The probe holder of a titration sampler sprays its probes with water from a ring-shaped groove round its spigot. The groove is open to the outside and needs a closure. Heights are from the spigot's lower end.

1. The spigot is PVC. It is 65.8 mm in diameter up to a shoulder at 11 mm, and 69.8 mm above.
2. The groove runs from 3.5 to 7.5 mm and is 2.9 mm deep.
3. The spigot, with the closure on it, is dropped by hand into a ring of 70 mm bore, and is lifted out for cleaning.
4. Water pressure is up to 1 bar. The closure must stay tight for the holder's life and is never taken off.
5. It meets rinse water and splashes of dilute acid and alkali.
6. Need: 600 a year.

A plain sleeve that is cemented on closes the groove for good, with no seal to age. PVC is the natural choice, since it bonds to the PVC spigot with solvent cement and resists the same liquids. It is turned from tube.

The bore is 65.86 mm, which leaves 0.03 mm all round for the cement. The sleeve is 11 mm high and fills the step up to the shoulder, so it bonds above the groove and below it, on lands of 3.5 mm that the bore's chamfers cut to 3.0 and 3.2 mm.

Its outside is 69.8 mm, flush with the spigot and 0.1 mm clear of the ring at each side. The wall comes to just under 2 mm. At 1 bar the hoop stress is 0.1 x 33 / 2 = 1.7 MPa, which is little for PVC.

A 1 mm chamfer on the lower outside edge leads the holder into its ring. The bore is chamfered by 0.5 mm at the top to clear the corner under the shoulder.

The model, in FreeCAD:

```python
"""Rinse sleeve. Cemented over the spigot's groove"""

import FreeCAD as App
import Part
from FreeCAD import Vector

RING_BORE = 70
SLEEVE = (32.9, 11)


def turned(profile):
    """A body about z from its (radius, height) profile."""
    points = [Vector(r, 0, z) for r, z in profile]
    face = Part.Face(Part.makePolygon(points + points[:1]))
    return face.revolve(Vector(0, 0, 0), Vector(0, 0, 1), 360)


def sleeve_profiles():
    r, bore, h = RING_BORE / 2 - 0.1, SLEEVE[0] + 0.03, SLEEVE[1]
    return [(r - 1, 0), (r, 1), (r, h - 0.3), (r - 0.3, h)], [(bore + 0.3, 0), (bore, 0.3), (bore, h - 0.5), (bore + 0.5, h)]


outside, inside = sleeve_profiles()
sleeve = turned(outside + inside[::-1])

result = sleeve
Part.show(result)
```
